Every motor we ship needs its ratings, serial number and wiring data on the body, readable for as long as the motor runs.

- It goes on a flat, painted aluminium face 53.8 mm wide, between two cooling grooves whose edges are rounded 0.5 mm.
- Along the motor the free length is 49.5 mm, from the front joint to the foot of a connector housing.
- The front joint must stay uncovered, so that the body can be taken apart.
- The face gets hot in service, and is wetted by oil and coolant.
- No holes may be made in the body, which is sealed.
- It carries no load. 20,000 a year, each with its own serial number.

With no holes allowed, the label has to be stuck on. I use self-adhesive PET film 0.2 mm thick: it takes print, stands oil and needs no forming. A steel-rule die cuts it, which is a cheap tool for a plain outline.

The plate is 50 mm across the motor and 32 mm along it. Centred on the 53.8 mm flat, it stays 1.9 mm from each groove, or 1.4 mm from the start of the rounded edge. So no edge hangs over a groove, where coolant could lift it. Its length leaves 17.5 mm of the free face, enough to keep clear of both the joint and the connector's foot.

The corners are rounded to 1.5 mm, because a sharp corner is where a label starts to peel.

CAD program (FreeCAD, mm):

```python
"""Nameplate."""

import FreeCAD as App
import Part
from FreeCAD import Vector

PLATE_W = 50
PLATE_L = 32
PLATE_T = 0.2
CORNER_R = 1.5

plate = Part.makeBox(PLATE_W, PLATE_L, PLATE_T, Vector(-PLATE_W / 2, -PLATE_L / 2, 0))
upright_edges = [
    e for e in plate.Edges
    if abs(e.Vertexes[0].Z - e.Vertexes[-1].Z) > PLATE_T / 2
]
plate = plate.makeFillet(CORNER_R, upright_edges)

result = plate
Part.show(result)
```
